A tube chuck's jaw is moved by a rack behind the faceplate. This slide joins the two through the plate. In mm: x outward from the gripped surface, z forward from the keepers' front.

- Slot: 40 wide, floor at z -28. Keepers 8 thick leave a gap of 25.
- A window 18 wide in the slot's floor, from 52.5 to 193 off the chuck's axis, stops the slide. The gripped radius runs from 8.5 to 113.
- Jaw: 24 wide, base at z 1, M8 screws at x 47 and 78, tips at z -12. It grips with 1,560 N, on average at z 28.
- Rack: 14 thick, front at z -45, M6 screws from behind at x 53 and 71, tips at z -32.
- Like slides run at right angles to this one. The faceplate's radius is 205.
- Metal dust; greased weekly.
- Two a chuck, 400 a year.

Jaw and rack pull 80 mm apart in height, so the slide wants to tip. Its body is 74 mm long, which keeps the force at each end to about 1,560 x 80 / 74 = 1,690 N. There is little room for more: fully open, its outer end is at 204 mm, which puts its corners √(204² + 19.95²) = 204.97 mm off the axis, just level with the faceplate's rim. Fully closed, its corners stay 7.8 mm from its neighbours'.

- **Section:** a tee, 39.9 mm wide and 19.9 mm high, with 0.05 mm of play on every side. The 24 mm neck rises 1 mm past the keepers, so the jaw doesn't rub on them.
- **Boss:** 36 x 16 mm, it passes through the window and ends 2 mm behind the plate, where the rack is screwed on. Its ends, at x 44 and 80, meet the window's ends at both limits of the stroke.
- **Material:** 42CrMo4, milled from bar and nitrided against dust under load. The sole is ground afterwards.

All four threads are blind, and the screws engage 13 mm.

The part in FreeCAD (millimetres):

```python
"""Rear slide."""

import FreeCAD as App
import Part
from FreeCAD import Vector

UP = Vector(0, 0, 1)
DOWN = Vector(0, 0, -1)


def both(half, middle=0):
    return (middle - half, middle + half)


PITCH = {6: 1, 8: 1.25}
KEEPER_T = 8
SLOT_FLOOR = -28
SLIDE_PLAY = 0.05
JAW_SEAT = 1
REAR_SLOT, REAR_NECK, REAR_SLIDE_X, REAR_BOSS_X, REAR_BOSS_W, REAR_BOSS_R = 40, 24, (17, 91), (44, 80), 16, 7
RACK_T = 14
RACK_Z = (-59, -75)
# diameter, length, way, points
REAR_JAW_SCREWS = (8, 30, UP, [Vector(x, 0, 18) for x in (47, 78)])
RACK_SCREWS = (6, 20, DOWN, [Vector(x, 0, 7) for x in (53, 71)])


def block(xs, ys, zs):
    """A box between two values on each axis."""
    sizes = [abs(b - a) for a, b in (xs, ys, zs)]
    return Part.makeBox(*sizes, Vector(min(xs), min(ys), min(zs)))


def rounded(xs, ys, zs, radius):
    """A block with its edges along Z rounded."""
    box = block(xs, ys, zs)
    upright = [e for e in box.Edges if e.BoundBox.ZLength > abs(zs[1] - zs[0]) / 2]
    return box.makeFillet(radius, upright)


def tap(screws, place=Vector()):
    """Tapped holes, to three pitches past the screws' tips."""
    d, length, way, points = screws
    return [Part.makeCylinder(d / 2, length + 3 * PITCH[d], place + point, -way) for point in points]


def tee_slide(span, slot, neck):
    wide = block(span, both(slot / 2 - SLIDE_PLAY), (SLOT_FLOOR + SLIDE_PLAY, -KEEPER_T - SLIDE_PLAY))
    narrow = block(span, both(neck / 2), (SLOT_FLOOR + SLIDE_PLAY, JAW_SEAT))
    return wide.fuse(narrow).removeSplitter()


pair = 0

slide = tee_slide(REAR_SLIDE_X, REAR_SLOT, REAR_NECK)
boss = rounded(REAR_BOSS_X, both(REAR_BOSS_W / 2), (RACK_Z[pair] + RACK_T, SLOT_FLOOR + 1), REAR_BOSS_R)
slide = slide.fuse(boss).removeSplitter()
slide = slide.cut(tap(REAR_JAW_SCREWS) + tap(RACK_SCREWS, Vector(0, 0, RACK_Z[pair])))

result = slide
Part.show(result)
```
